This gear takes the motor's speed down twice in a toy's gearbox that a child also turns backwards by hand. Heights count from the gearbox floor.

- It runs loose on a fixed steel pin of 1.5 mm, between a thrust face at 0.2 mm and another gear at 5.1 mm.
- Driver: an acetal pinion, 12 teeth, module 0.4, 20 degrees, shift +0.35, 10 mm away, from -0.2 to 2.0 mm.
- Driven: an acetal wheel, 40 teeth, module 0.4, shift -0.35, 10.4 mm away, from 2.6 to 4.3 mm. A boss of 2.1 mm radius stands on that axis up to 2.5 mm.
- The motor turns at 8,000 rpm and stalls at 4 mN m. The gears are greased.
- Yearly need: 20,000.

The two centre distances set the teeth: 38 on the wheel and 12 on the pinion. Both are moulded as one piece, so no joint has to pass the torque between them. Both neighbours are acetal, so this one is PA6, because unlike plastics wear each other less.

The wheel is 1.5 mm thick and lies from 0.3 to 1.8 mm, inside the driver's length and 0.8 mm under the next wheel. Its 15.6 mm diameter passes the neighbouring boss by about 0.5 mm.

The pinion runs on up to 5.05 mm, past the driven wheel, and serves as the spacer for the gear above. At stall it carries 4 x 38/12 = 12.7 mN m, or 5.3 N at the teeth: 5.3 / (1.7 x 0.4 x 0.25) = 31 MPa, under the 45 MPa or so of moist PA6. The bore is 1.62 mm, which leaves 0.12 mm of play on the pin.

The model, in build123d:

```python
"""First gear. The wheel's underside lies on z = 0, which is 0.3 mm above the gearbox floor; LEVELS and GEAR_TOPS count from that floor."""

import math
from build123d import *

RIM = 7.9
FINE, COARSE, SHIFT, BACKLASH = 0.4, 0.5, 0.35, 0.06  # modules, profile shift, thinning of each tooth
STAGES = [(12, 38, FINE), (12, 40, FINE), (12, 40, FINE), (12, 44, COARSE)]  # pinion, wheel, module
LEVELS = [(0.3, 1.8), (2.6, 4.3), (5.1, 7.3), (8.1, 12)]  # the four wheels, from and to; they stay 0.55 apart wherever they float
FLOAT = 0.1  # at each thrust face
GEAR_TOPS = (LEVELS[2][0] - FLOAT / 2, RIM - FLOAT, LEVELS[3][1] + 0.2)
GEAR_PIN = 1.5
BORE_PLAY = 0.12  # of the gear on its pin, in diameter


def polar(radius, degrees):
    return Vector(radius, 0).rotate(Axis.Z, degrees)


def tip_radius(teeth, module, shift):
    return module * (teeth / 2 + 1 + shift)


def gear(teeth, module, shift):
    """Involute teeth of 20 degrees, one of them on +x."""
    pressure, pitch = math.radians(20), module * teeth / 2
    base, root, tip = pitch * math.cos(pressure), pitch + module * (shift - 1.25), tip_radius(teeth, module, shift) - 0.04

    def half_tooth(radius):
        rolled = math.acos(min(base / radius, 1))
        thick = module * (math.pi / 2 + 2 * shift * math.tan(pressure)) - BACKLASH
        return math.degrees(thick / (2 * pitch) + math.tan(pressure) - pressure - math.tan(rolled) + rolled)

    start = max(base, root)
    radii = [start, start + 0.45 * (tip - start), tip]
    with BuildSketch() as tooth:
        with BuildLine():
            flank = [polar(r, half_tooth(r)) for r in radii]
            foot = polar(root - 0.2, half_tooth(start))
            Line(foot, flank[0])
            ThreePointArc(*flank)
            mirror(about=Plane.XZ)
            Line(flank[-1], (flank[-1].X, -flank[-1].Y))
            Line(foot, (foot.X, -foot.Y))
        make_face()
    with BuildSketch() as outline:
        Circle(root)
        with PolarLocations(0, teeth):
            add(tooth.sketch)
    return outline.sketch


def wheel_of(stage):
    return gear(STAGES[stage][1], STAGES[stage][2], -SHIFT)


def pinion_of(stage):
    return gear(STAGES[stage][0], STAGES[stage][2], SHIFT)


stage = 0

low, high = LEVELS[stage]
with BuildPart() as part:
    extrude(wheel_of(stage), amount=high - low)
    extrude(pinion_of(stage + 1), amount=GEAR_TOPS[stage] - low)
    Hole((GEAR_PIN + BORE_PLAY) / 2)

result = part.part
```
